Please design the conducting plate under a survey drone's satellite antenna. It shields the antenna from signals that bounce up off the ground and the aircraft, and should be at least 60 mm across.

Datum is the antenna's axis. Below the plate is the mast head, a flat flange 46 mm across with M2.5 threads on a 20 mm radius at 30°, 150° and 270°. Above it the antenna's base is 28 mm across. Its M12 stud passes through the plate and screws into the head, so the base presses on the plate. From 7.5 mm above the plate the antenna widens, to 41 mm in the end.

It lives outdoors in drizzle and sits at the top of a mast, so every gram counts. We build 60 a year.

A flat conductor with four holes is a laser job. I take 1 mm 5052-H32, which stands drizzle without a coating, so the disc is only tumbled and stays bare.

At 70 mm it exceeds the 60 mm asked for and reaches 14.5 mm past the antenna all round. It weighs about 10 g: 3,700 mm² x 1 mm x 2.7 g/cm³. The flange backs it out to 46 mm, which leaves a free rim of only 12 mm, so 1 mm is stiff enough.

The middle hole is 12.4 mm, 0.4 over the stud. Three 2.9 mm holes take the M2.5 screws. On their 20 mm radius the 4.5 mm heads start 17.75 mm from the axis, clear of the antenna's 14 mm base, and at 2.5 mm high they stay below its wider part.

CAD program (CadQuery, mm):

```python
"""Ground disc."""

import math
import cadquery as cq

CLEAR = {2: 2.4, 2.5: 2.9, 3: 3.4}  # clearance holes
STUD_D = 12
DISC_D, DISC_T, DISC_SCREW_R = 70, 1, 20


def polar(r, *angles):
    return [(r * math.cos(math.radians(a)), r * math.sin(math.radians(a))) for a in angles]


DISC_SCREWS = polar(DISC_SCREW_R, 30, 150, 270)


def make_ring(outside, bore, z0, z1):
    """A flat ring from z0 to z1: here the disc with its middle hole."""
    return (
        cq.Workplane("XY")
        .workplane(offset=z0)
        .circle(outside / 2)
        .circle(bore / 2)
        .extrude(z1 - z0)
    )


screw_holes = (
    cq.Workplane("XY")
    .pushPoints(DISC_SCREWS)
    .circle(CLEAR[2.5] / 2)
    .extrude(DISC_T)
)

disc = make_ring(DISC_D, STUD_D + 0.4, 0, DISC_T).cut(screw_holes)

result = disc
```
